Motors leave the factory with a ground, keyed shaft that must arrive without dents or rust. This part protects it until the customer pulls it off by hand. Distances run from the shaft's tip toward the motor.
- Shaft: 14 mm across for 27 mm, then a 15 mm shoulder.
- Key: 5 mm wide, from the tip to 20 mm, its top 9 mm from the axis.
- The motor's front plate lies at 28.5 mm, with a 15.5 mm hole round the shaft that should be shielded from dirt.
- It must stay on in transport without adhesive or tools, and must not scratch the shaft.
- It is thrown away after use. 100,000 a year.

A throwaway part should be one cheap moulding, and soft polyethylene can't mark a ground shaft.

The cap is a thin sleeve, 28.1 mm long with 0.9 mm walls, shaped like a keyhole. Its mouth is 14.25 mm across and slips on easily. Half a degree of taper brings it to about 13.8 mm at the shaft's tip, so it grips there. The round wall is broken by the key's pocket, which springs open a little and makes up for tolerances. The pocket is 5.8 mm wide and reaches 12.6 mm from the axis.

A 28 mm flange at the open end shields the hole in the front plate. It stops 2 mm short of the plate, and its turned-up rim stiffens it and gives fingers a hold.

The cap alone doesn't keep rust away. At the mouth the key's pocket leaves an opening 5.8 mm wide and about 5.6 mm high, which lets damp air in to the bare steel. So the shaft and key are wiped with a thin film of rust-preventing oil, as far as the front plate, just before the cap goes on. The cap still holds: half a degree of taper needs a friction of only 0.009, and polyethylene on oiled steel has about 0.1. The customer wipes the oil off before fitting a hub.

The mould parts at the flange. The gate is in the middle of the closed end, in a small dimple, so its stub doesn't stand out.

CAD program (CadQuery, mm):

```python
"""Shaft cap. z = 0 lies toward the front plate. The key's pocket is open there, so the shaft is oiled before the cap goes on."""

from math import radians, tan
import cadquery as cq

CAP_FLANGE_D = 28
CAP_WALL = 0.9
CAP_RIM_H = 1.8
CAP_DRAFT = 0.5
CAP_L, CAP_BORE, CAP_POCKET_W, CAP_POCKET_R, CAP_BLEND, CAP_EDGE_R = 28.1, 14.25, 5.8, 12.6, 2.2, 0.35


def slope(length, angle):
    return length * tan(radians(angle))


def turned(points):
    """A solid of revolution about z through (radius, z) points; a third size rounds that corner."""
    corners = [point[:2] for point in points]
    profile = cq.Sketch().polygon(corners + corners[:1])
    for radius, z, blend in [point for point in points if len(point) == 3]:
        profile.vertices(cq.selectors.NearestToPointSelector((radius, z, 0))).fillet(blend).reset()
    return cq.Workplane("XZ").placeSketch(profile).revolve(360, (0, 0, 0), (0, 1, 0))


def keyhole_outline(wall, z):
    grown = wall + slope(z, CAP_DRAFT)
    reach = CAP_POCKET_R + grown
    return (
        cq.Sketch()
        .circle(CAP_BORE / 2 + grown)
        .push([(reach / 2, 0)])
        .rect(reach, CAP_POCKET_W + 2 * grown)
        .reset()
        .clean()
        .vertices("<X")
        .fillet(CAP_BLEND - grown)
        .reset()
        .vertices(">X")
        .fillet(CAP_EDGE_R + 0.1 + wall / 3)
        .reset()
        .moved(cq.Location((0, 0, z)))
    )


def keyhole_body(wall, length):
    """Round the shaft and its key, with so much wall; it narrows toward its closed end."""
    return (
        cq.Workplane("XY")
        .placeSketch(keyhole_outline(wall, 0), keyhole_outline(wall, -length))
        .loft(ruled=True)
        .faces("<Z")
        .edges()
        .fillet(CAP_EDGE_R)
    )


def cap_room():
    """Its end is a little smaller than the shaft: the thin wall springs open at the key's pocket, and grips."""
    return keyhole_body(0, CAP_L - CAP_WALL)


r = CAP_FLANGE_D / 2
flange = turned([(0, 0), (r, 0), (r - 0.1, -CAP_RIM_H), (r - 0.9, -CAP_RIM_H), (r - 1, -CAP_WALL, CAP_EDGE_R), (0, -CAP_WALL)])
dimple = cq.Workplane("XY", origin=(0, 0, -CAP_L)).circle(0.8).extrude(0.1)  # the dimple round the gate

result = flange.union(keyhole_body(CAP_WALL, CAP_L)).cut(cap_room()).cut(dimple)
```
